This plate shuts a chamber at 0.001 mbar against one atmosphere in the load lock before it and carries four wafer posts; a stem pushes its middle with up to 29.8 kN, and a seal of 338 mm mean diameter on its front face takes the force. Behind that face, the 41.94 mm stem ends at 19 mm, with an O-ring of 43 mm outside diameter near its end, four M6 threads on a 28 mm circle from 0° and a 4 mm dowel at 45°; the post feet, 18 mm radially by 12 mm with 2.5 mm corners, sit 2 mm deep at 154 mm radius, at 46, 106, 205 and 307° anticlockwise seen from the stem, each with an M4 screw 3.5 mm further out. The chamber bore is 356.3 mm, the lid lies 25 mm behind the face, and a 122 mm recess in it is free to 28 mm; 120 plates a year, without grease or zinc.

A round plate loaded at its centre and held near its rim bends most in the middle, where the stem's socket also removes metal. The plate is 21 mm thick with a boss of 116 mm diameter and 5 mm height behind it. The 7 mm socket then leaves 19 mm; without the boss it would leave 14 mm.

It is turned from 304, which suits vacuum without plating. At 350 mm it clears the chamber by 3 mm all round, and the boss enters the lid's recess with 2 mm left behind it. The front face is flat to 346 mm, 4 mm beyond the seal's mean line.

The stem's screws pass right through, inside the stem's O-ring, with their heads sunk 6.5 mm. A 1 mm chamfer opens the socket to 44 mm, so the 43 mm O-ring enters uncut. The post threads are blind and open no leak path.

Post pockets have 0.1 mm of play a side and keep each post from turning on its single screw.

The model, in OpenSCAD:

```openscad
/* Chuck plate. */

$fn = 96;
TURNED_FN = 360;
eps = 0.01;

EDGE = 0.5;
CHAMFER = 1;
CLEAR_6 = 6.6;
COUNTERBORE_6 = [11, 6.5];  // diameter, depth
PEDESTAL_TURN = 17;
STEM_D = 42;
STEM_IN = 7;
STEM_CIRCLE = 28;
STEM_SCREWS = 4;
DOWEL_D = 4;
CHUCK_D = 350;
CHUCK_T = 21;
CHUCK_FACE_D = 347;
CHUCK_FACE_H = 9;
CHUCK_TURN = 3;
CHUCK_BOSS_D = 116;  // spreads the thrust
CHUCK_BOSS_H = 5;
POST_L = 18;
POST_W = 12;
POST_CORNER = 2.5;
POST_R = 154;
POST_ANGLES = [60, 120, 219, 321];
POST_IN = 2;
POST_SCREW_AT = 3.5;
POST_TAP = [4, 0.7, 8, 11];  // diameter, pitch, thread depth, drill depth
POST_PLAY = 0.2;
CHUCK_H = CHUCK_T + CHUCK_BOSS_H;

POST_TURNS = [for (angle = POST_ANGLES) angle + CHUCK_TURN - PEDESTAL_TURN];  // anticlockwise from the first stem screw, seen from the stem

// One diameter with a chamfer at each end; 0 leaves that end square.
function shaft(d, z0, z1, low = EDGE, high = EDGE) = [
    if (low > 0) [d - 2 * low, z0],
    [d, z0 + low],
    [d, z1 - high],
    if (high > 0) [d - 2 * high, z1]
];

function bore(d, z0, z1, low = EDGE, high = EDGE) =
    [for (p = shaft(d, z0, z1, low, high)) [2 * d - p[0], p[1]]];

CHUCK_OUT = concat(
    shaft(CHUCK_FACE_D, 0, CHUCK_FACE_H, EDGE, 0),
    shaft(CHUCK_D, CHUCK_FACE_H, CHUCK_T),
    shaft(CHUCK_BOSS_D, CHUCK_T, CHUCK_H, 0)
);
CHUCK_IN = concat(
    bore(STEM_D, CHUCK_H - STEM_IN, CHUCK_H, 0, CHAMFER),
    [[STEM_D + 2 * CHAMFER, CHUCK_H + eps]]
);

module turned(outline) {
    rotate_extrude($fn = TURNED_FN)
        polygon(concat(
            [[0, outline[0][1]]],
            [for (p = outline) [p[0] / 2, p[1]]],
            [[0, outline[len(outline) - 1][1]]]
        ));
}

// Drilled upwards from z = 0.
module drilled(d, depth) {
    translate([0, 0, -eps])
        cylinder(d = d, h = depth + eps);
}

module tapped(d, pitch, thread_depth, drill_depth) {
    drilled(d, thread_depth);
    drilled(d - pitch, drill_depth);
}

module post_outline(play = 0) {
    offset(r = POST_CORNER)
        square([POST_L + play - 2 * POST_CORNER, POST_W + play - 2 * POST_CORNER], center = true);
}

difference() {
    turned(CHUCK_OUT);
    turned(CHUCK_IN);

    for (i = [0 : STEM_SCREWS - 1])
        rotate([0, 0, 360 * i / STEM_SCREWS])
            translate([STEM_CIRCLE / 2, 0, 0]) {
                drilled(CLEAR_6, CHUCK_H);
                drilled(COUNTERBORE_6[0], COUNTERBORE_6[1]);
            }

    rotate([0, 0, 45])
        translate([STEM_CIRCLE / 2, 0, 0])
            drilled(DOWEL_D + 0.1, CHUCK_H);

    for (angle = POST_TURNS)
        rotate([0, 0, angle])
            translate([POST_R, 0, 0]) {
                translate([0, 0, -eps])
                    linear_extrude(height = POST_IN + eps)
                        post_outline(POST_PLAY);
                translate([POST_SCREW_AT, 0, POST_IN])
                    tapped(POST_TAP[0], POST_TAP[1], POST_TAP[2], POST_TAP[3]);
            }
}
```
